A level shelf carries a heavy carousel and bends at its root, where it meets an upright plate. Brace that corner from above.

Measure from the inside corner, where the shelf's top meets the plate's front. Both faces have a groove 12.2 mm wide and 2 mm deep to locate the brace; their length will be cut to suit you. M6 screws come through the plate at 33 and 68 mm above the shelf, and through the shelf at 23 and 53 mm in front of the plate. They enter the brace by 14 mm and are tightened to 9 N m.

You have 160 mm of height on the plate and 115 mm of depth on the shelf. The corner sees about 40 N m, with starts and stops several hundred times a day. Dust and coolant mist settle on it. 300 a year.

The brace works in its own plane, so a flat plate is enough. It is milled from 12 mm 6061 and anodised; the thickness leaves 0.2 mm of play in the grooves.

Its legs are 100 mm up and 80 mm out, including the 2 mm let into each face. Both pairs of screws lie well inside them. The sloping edge runs from a 17 mm toe to a 15 mm top. That takes away the outer corner and still leaves metal round the ends of all four holes.

The threads are M6, 16 deep, cut into the edges, with 3 mm of metal on either side. If the upper screw alone held the 40 N m, it would see 40 / 0.068 = 590 N, against about 7.5 kN of preload.

The model, in FreeCAD:

```python
"""Gusset. The origin is its heel, 2 mm below the shelf's top and 2 mm behind the plate's front; x runs out along the shelf, y up the plate."""

import FreeCAD as App
import Part
from FreeCAD import Vector

M6 = 6
TAP_DEEP, TAP_DRILL, TAP_DRILL_DEEP = 16, 5, 20
GUSSET_T = 12
GUSSET_W = 80
GUSSET_H = 100
GUSSET_TOE = 17
GUSSET_TOP = 15
GUSSET_BACK_SCREWS, GUSSET_FOOT_SCREWS = (35, 70), (25, 55)


def tapped_hole(point, direction):
    """What a blind M6 hole takes away, from point along direction."""
    thread = Part.makeCylinder(M6 / 2, TAP_DEEP, point, direction)
    drill = Part.makeCylinder(TAP_DRILL / 2, TAP_DRILL_DEEP, point, direction)
    return thread.fuse(drill).removeSplitter()


def gusset_outline():
    points = [(0, 0), (GUSSET_W, 0), (GUSSET_W, GUSSET_TOE), (GUSSET_TOP, GUSSET_H), (0, GUSSET_H), (0, 0)]
    return Part.Face(Part.makePolygon([Vector(x, y, 0) for x, y in points]))


gusset = gusset_outline().extrude(Vector(0, 0, GUSSET_T))
for h in GUSSET_BACK_SCREWS:
    gusset = gusset.cut(tapped_hole(Vector(0, h, GUSSET_T / 2), Vector(1, 0, 0)))
for d in GUSSET_FOOT_SCREWS:
    gusset = gusset.cut(tapped_hole(Vector(d, 0, GUSSET_T / 2), Vector(0, 1, 0)))

result = gusset
Part.show(result)
```
